- Closes the outer end of an unmanned aircraft's wing panel, between the skins' cut ends and a hollow plastic tip.
- Datum: u aft from the leading edge, w up from the flat underside, in mm.
- Wing outline: chord 405, flat below; top at w 53 at u 48, 62 at u 123, 38 at u 281 and 2.6 at the trailing edge.
- Two spar tubes pass through and stand out into the tip: 35 across at u 112, w 31, and 14 across at u 268, w 14.5.
- The aileron ends 1 mm inboard of it. Its 3 mm hinge wire ends here, at u 318, w 13.5, and must be held.
- Loads: the wire's share of the aileron's air load, some 10 N, and knocks on the tip.
- Its edge is seen, and is painted with the wing.
- 120 a year.

Since the skins stop short of it, this rib is cut to the wing's full outline. It covers their end grain and gives the tip a flat face to be glued to over the whole chord, including the part behind the aileron.

Birch plywood 3 mm thick is enough: the wire presses with about 10 N on 3 x 3 mm, or roughly 1 MPa. The laser cuts outline and holes in one go, so the hinge hole is true to the spars that locate the panel. That hole is 3.1 mm, which leaves room for glue round the wire. The spar holes have the same 0.1 mm.

Three windows with 5 mm corners, ahead of, between and behind the spars, take out weight. The last ends at u 308, leaving about 8 mm of wood before the hinge hole. The 16 mm cable hole at u 143, w 40 comes with the blank that the wing's ribs share; no cable runs this far out, and the tip covers it.

The model, in CadQuery:

```python
"""Cap rib."""

import math
import cadquery as cq

PLY_3 = 3
BOND = 0.1  # glue line
CHORD = 405
TOP_SLOPE = 16
WING_SECTION = ((CHORD, 0), 180, ((360, 100, 15), (9, 13, 109), (5, 45, 39), (18.5, 220, 20), (19, 620, 13), (129.1, 0, 0)))
MAIN_SPAR = (112, 31)
MAIN_TUBE = (35, 32, 1200)
REAR_SPAR = (268, 14.5)
REAR_TUBE = (14, 12, 1200)
CABLE_WAY, PLUG_D = (143, 40), 16
AILERON_U = 318
HINGE_WIRE = 3


def sin(degrees):
    return math.sin(math.radians(degrees))


def cos(degrees):
    return math.cos(math.radians(degrees))


def trace(section, steps=2):
    """The points of each straight and arc of a section."""
    (u, w), heading, runs = section
    inward = lambda h: cq.Vector(sin(h), -cos(h))
    here, out = cq.Vector(u, w), []
    for straight, radius, turn in runs:
        there = here + cq.Vector(cos(heading), sin(heading)) * straight
        out.append([here, there])
        here = there
        if turn:
            centre = here + inward(heading) * radius
            out.append([centre - inward(heading - turn * k / steps) * radius for k in range(steps + 1)])
            heading -= turn
            here = centre - inward(heading) * radius
    return out


def section_outline(section):
    """The closed outline of all that the section encloses."""
    outline = cq.Workplane("XY").moveTo(*section[0])
    for _, *points in trace(section):
        if len(points) == 1:
            outline = outline.lineTo(points[0].x, points[0].y)
        else:
            outline = outline.threePointArc(*points)
    return outline.close()


def height(section, u):
    """w of the upper side at u."""
    points = [p for run in trace(section, 40) for p in run]
    return max(
        a.y + (b.y - a.y) * (u - a.x) / (b.x - a.x)
        for a, b in zip(points, points[1:])
        if abs(b.x - a.x) > 1e-9 and min(a.x, b.x) <= u <= max(a.x, b.x)
    )


AILERON_R = height(WING_SECTION, AILERON_U) * cos(TOP_SLOPE) / (1 + cos(TOP_SLOPE))

rib = (
    section_outline(WING_SECTION)
    .moveTo(*MAIN_SPAR).circle((MAIN_TUBE[0] + BOND) / 2)
    .moveTo(*REAR_SPAR).circle((REAR_TUBE[0] + BOND) / 2)
    .moveTo(*CABLE_WAY).circle(PLUG_D / 2)
    .moveTo(AILERON_U, AILERON_R).circle((HINGE_WIRE + BOND) / 2)
    .extrude(PLY_3)
)

# nose, middle and tail windows
for u0, u1, low in ((30, 84, 12), (160, 248, 11), (284, 308, 9)):
    opening = (
        cq.Workplane("XY")
        .polyline([(u0, low), (u1, low), (u1, height(WING_SECTION, u1) - low), (u0, height(WING_SECTION, u0) - low)])
        .close()
        .extrude(PLY_3)
        .edges("|Z")
        .fillet(5)
    )
    rib = rib.cut(opening)

result = rib
```
